Each thin rod of a delta robot ends in an eye that holds a 10 mm ball, and this is the eye. Two bearing rings, 12 mm across, lie from 0.5 to 2 mm either side of the ball's centre; a wave spring above them is held by a cap seated 3.5 mm above the centre, with three M2 screws on a 15.5 mm circle. The ball's stud goes in from the cap's side, collar of 8 mm first, and leaves opposite by a 3 mm neck that swings 47° every way. The rod is a tube of 6 mm outside and 4 mm bore, bonded on, starting 18 mm from the centre at one end of the rod and 18.5 mm at the other, where glue fills the gap and a jig sets the rod's length. It pushes or pulls up to 100 N, and the eye moves fast, so grams count. With twelve per robot, 1440 a year.

Low weight and fine threads point to 7075-T6. The eye starts as a turned 20 mm ball on a 7.5 mm shank, which takes off most of the metal in the lathe; two flats then bring it down to 6.1 mm.

The flats are uneven: 3.5 mm above centre for the cap and only 2.6 mm below, where the neck swings. A 12 mm bore holds the rings and stops on a lip 0.6 mm thick with an 11.2 mm hole. The collar passes through it, and at 47° the neck reaches 2.6 x tan 47° + 1.5 / cos 47° = 5.0 mm from the axis, inside the hole's 5.6 mm.

Three M2 threads run right through the wall beside the bore.

A spigot of 3.8 mm, 12 mm long, enters the tube with 0.1 mm all round for glue. At the end with the gap, 11.5 mm of it is inside the tube; at 100 N the glue there carries 100 / (π x 3.8 x 11.5) = 0.7 MPa and the spigot 9 MPa.

CAD program (CadQuery, mm):

```python
"""Rod end."""

import cadquery as cq

SIDES = (-1, 1)
SEAT_D, SEAT_Z, SEAT_LIP, EYE, EYE_Z, EYE_FLAT = 12, (0.5, 2), 11.2, 20, (-2.6, 3.5), 10.5
CAP_CIRCLE = 15.5
SHANK_D = 7.5
SHANK_L = 18
SPIGOT_D = 3.8
SPIGOT_L = 12

shank = (
    cq.Workplane("XY")
    .polyline([
        (0, 0),
        (SHANK_L + SPIGOT_L, 0),
        (SHANK_L + SPIGOT_L, SPIGOT_D / 2 - 0.4),
        (SHANK_L + SPIGOT_L - 0.4, SPIGOT_D / 2),
        (SHANK_L, SPIGOT_D / 2),
        (SHANK_L, SHANK_D / 2),
        (0, SHANK_D / 2),
    ])
    .close()
    .revolve(360, (0, 0, 0), (1, 0, 0))
)
end = cq.Workplane("XY").sphere(EYE / 2).union(shank)

for side, z in zip(SIDES, EYE_Z):
    end = end.cut(
        cq.Workplane("XY", origin=((EYE_FLAT - EYE) / 2, 0, z))
        .rect(EYE_FLAT + EYE, 2 * EYE)
        .extrude(side * EYE)
    )

end = (
    end.copyWorkplane(cq.Workplane("XY", origin=(0, 0, EYE_Z[1])))
    .pushPoints([(0, 0)])
    .cboreHole(SEAT_LIP, SEAT_D, EYE_Z[1] + SEAT_Z[1])
    .polarArray(CAP_CIRCLE / 2, 60, 360, 3)
    .hole(2, EYE_Z[1] - EYE_Z[0])
)

result = end
```
